A suction cup for thin-film food bags needs a replaceable 41 mm sealing lip, 20,000 a year, that holds 21 N at minus 40 kPa, passes on 41 N when the cup is torn off its load, follows creases in the film and keeps air flowing from its whole face to the middle. It hangs under a bellows foot whose face, 29.6 mm across, is the datum: below it come a groove 18.5 mm across and 1.8 mm high, a flange of 19.8 mm, and a cone that ends 4 mm down at 17.6 mm. A retainer with an 11.5 mm neck carries the lip on a flange 20 mm across, whose upper face is 5.5 mm down and whose lower face is 6.8 mm down; the joint to the foot must be airtight and go together by hand.

Following creased film takes a very soft skirt, so this is food-grade silicone, 50 Shore A, compression moulded. The skirt tapers to 0.5 mm at the rim, which lies 9.2 mm below the datum and so lands well before the retainer. A skirt this thin peels early, which costs holding force.

Ten cleats, 1.5 mm wide, keep channels open towards the middle. They end at 35 mm diameter, leaving a smooth band 3 mm wide to seal, and their tips stay 0.2 mm behind the rim.

At the top, an inward bead of 17.9 mm bore is stretched 3 per cent on to the groove's floor. The foot's cone starts at 17.6 mm, inside that bore, so the bead rides up it. The floor that the retainer carries is 1 mm thick, with 0.3 mm of room above it for the snap's overtravel and a 0.4 mm soft ring below that takes up the play. The collar flares from 27.5 to 30.2 mm to meet the foot.

The part in CadQuery (millimetres):

```python
"""Lip 41.

Origin: the middle of the sealing rim, with z up; the foot's face, from which the brief measures down, is at z = 9.2.
The tables go by lip diameter and also hold the sizes of a 34 mm lip.
"""

from math import degrees, radians, sin, tan
import cadquery as cq

CUPS = (41, 34)
SOFT_R, CATCH_R = 0.3, 0.2  # small radii of all moulded pieces
FOOT_GROOVE_D = {41: 18.5, 34: 15}
FOOT_GROOVE = {41: 1.8, 34: 1.5}
FOOT_FLANGE_D = {41: 19.8, 34: 16.6}
FOOT_END_D = {41: 17.6, 34: 13.8}  # the cone starts inside the bore of the lip's bead, 17.9 or 14.4
FOOT_LAND = 0.3
RIDGE = {41: 2.2, 34: 2}
LIP_HEIGHT = {41: 9.2, 34: 7.8}
RIM = 0.5
SKIRT_ANGLE = {41: 23, 34: 21}
SKIRT_R = {41: 1, 34: 1.5}
COLLAR_D = {41: 27.5, 34: 23.4}
COLLAR_HEIGHT = {41: 5.8, 34: 5.8}
COLLAR_TOP_D = {41: 30.2, 34: 21.6}  # the large lip flares to its bellows, the small one steps in
COLLAR_TOP = {41: 0.9, 34: 1.6}
COLLAR_TOP_R = {41: 0.8, 34: 0.3}
COLLAR_R = 0.8
LIP_BEAD_PLAY = 0.3  # the bead is this much thinner than the foot's groove is wide
LIP_BEAD_GRIP = 0.3  # stretch a side, 3 to 4%
LIP_BEAD_R = 0.8
FLOOR = 1
OVERTRAVEL = 0.3  # room over the floor: the retainer can go this far past its catch with only the cushion squeezed
CUSHION_WIDTH, CUSHION_HEIGHT = 1.1, 0.4  # a ring under the floor, which takes up the retainer's play
UNDERSIDE_ANGLE = {41: 14, 34: 13}
MOUTH_D = {41: 22, 34: 18.2}
MOUTH_R = 0.5
CLEATS = 10
CLEAT_WIDTH = {41: 1.5, 34: 1.3}
CLEAT_TIP_D = {41: 35, 34: 29}
CLEAT_HEIGHT = {41: 1.3, 34: 1.1}
CLEAT_TIP_HEIGHT = {41: 0.5, 34: 0.35}  # the tips stay 0.2 behind the rim, which lands first
NOTCH_FROM_TIP, NOTCH_WIDTH, NOTCH_DEPTH = 1.5, 0.6, 0.3
NECK_D = {41: 11.5, 34: 9.5}
NECK_R = 0.4
FOOT_DEPTH = {c: FOOT_GROOVE[c] + RIDGE[c] for c in CUPS}
FLOOR_Z = {c: LIP_HEIGHT[c] - FOOT_DEPTH[c] - OVERTRAVEL - FLOOR for c in CUPS}


def slope(angle):
    return tan(radians(angle))


def setback(half_angle):
    """How far a fillet of radius 1 stands back from its corner."""
    return 1 / sin(radians(half_angle)) - 1


def section(*corners):
    """A closed outline in the XZ plane through corners (r, z) or (r, z, fillet radius), the first one sharp."""
    points = [cq.Vector(*corner[:2]) for corner in corners]
    outline = cq.Workplane("XZ").moveTo(points[0].x, points[0].y)
    for k in range(1, len(corners)):
        point = points[k]
        if len(corners[k]) == 2:
            outline = outline.lineTo(point.x, point.y)
            continue
        radius = corners[k][2]
        back = (points[k - 1] - point).normalized()
        on = (points[(k + 1) % len(points)] - point).normalized()
        half = degrees(back.getAngle(on)) / 2
        start = point + back * (radius / slope(half))
        middle = point + (back + on).normalized() * (radius * setback(half))
        end = point + on * (radius / slope(half))
        outline = outline.lineTo(start.x, start.y).threePointArc((middle.x, middle.y), (end.x, end.y))
    return outline.close()


cup = 41

rim, collar, top, mouth, tip = cup / 2, COLLAR_D[cup] / 2, COLLAR_TOP_D[cup] / 2, MOUTH_D[cup] / 2, CLEAT_TIP_D[cup] / 2
height, floor, neck, flange = LIP_HEIGHT[cup], FLOOR_Z[cup], NECK_D[cup] / 2, FOOT_FLANGE_D[cup] / 2
bead, catch = FOOT_GROOVE_D[cup] / 2 - LIP_BEAD_GRIP, height - FOOT_GROOVE[cup]
cushion, cushion_z = neck + CUSHION_WIDTH, floor - CUSHION_HEIGHT


def underside(radius):
    return (rim - radius) * slope(UNDERSIDE_ANGLE[cup])


def cleat_face(radius):
    return underside(radius) - CLEAT_HEIGHT[cup] + (CLEAT_HEIGHT[cup] - CLEAT_TIP_HEIGHT[cup]) * (radius - mouth) / (tip - mouth)


notch_out, notch_in, cleat_in = tip - NOTCH_FROM_TIP, tip - NOTCH_FROM_TIP - NOTCH_WIDTH, mouth + MOUTH_R
cleat = section(
    (cleat_in, underside(cleat_in) + RIM), (cleat_in, cleat_face(cleat_in), SOFT_R),
    (notch_in, cleat_face(notch_in)), (notch_in, cleat_face(notch_in) + NOTCH_DEPTH),
    (notch_out, cleat_face(notch_out) + NOTCH_DEPTH), (notch_out, cleat_face(notch_out)),
    (tip, cleat_face(tip), SOFT_R), (tip, underside(tip) + RIM),
).extrude(CLEAT_WIDTH[cup] / 2, both=True)

part = section(
    # Skirt and collar
    (rim, 0), (rim, RIM), (collar, RIM + (rim - collar) * slope(SKIRT_ANGLE[cup]), SKIRT_R[cup]),
    (collar, COLLAR_HEIGHT[cup], COLLAR_R), (top, height - COLLAR_TOP[cup], COLLAR_TOP_R[cup]), (top, height, SOFT_R),
    # Bead that seals in the foot's groove, and the socket for the foot
    (bead, height, LIP_BEAD_R), (bead, catch + LIP_BEAD_PLAY, SOFT_R), (flange, catch + LIP_BEAD_PLAY, CATCH_R),
    (flange, catch - FOOT_LAND - OVERTRAVEL), (FOOT_END_D[cup] / 2, floor + FLOOR),
    # Floor with its cushion, and the mouth
    (neck, floor + FLOOR, CATCH_R), (neck, cushion_z, NECK_R), (cushion - CUSHION_HEIGHT, cushion_z, SOFT_R), (cushion, floor),
    (mouth, floor, MOUTH_R), (mouth, underside(mouth), MOUTH_R),
).revolve(360, (0, 0, 0), (0, 1, 0))

# Cleats spread the suction and crease the skirt with the film
for k in range(CLEATS):
    part = part.union(cleat.rotate((0, 0, 0), (0, 0, 1), 90 + k * 360 / CLEATS))

result = part
```
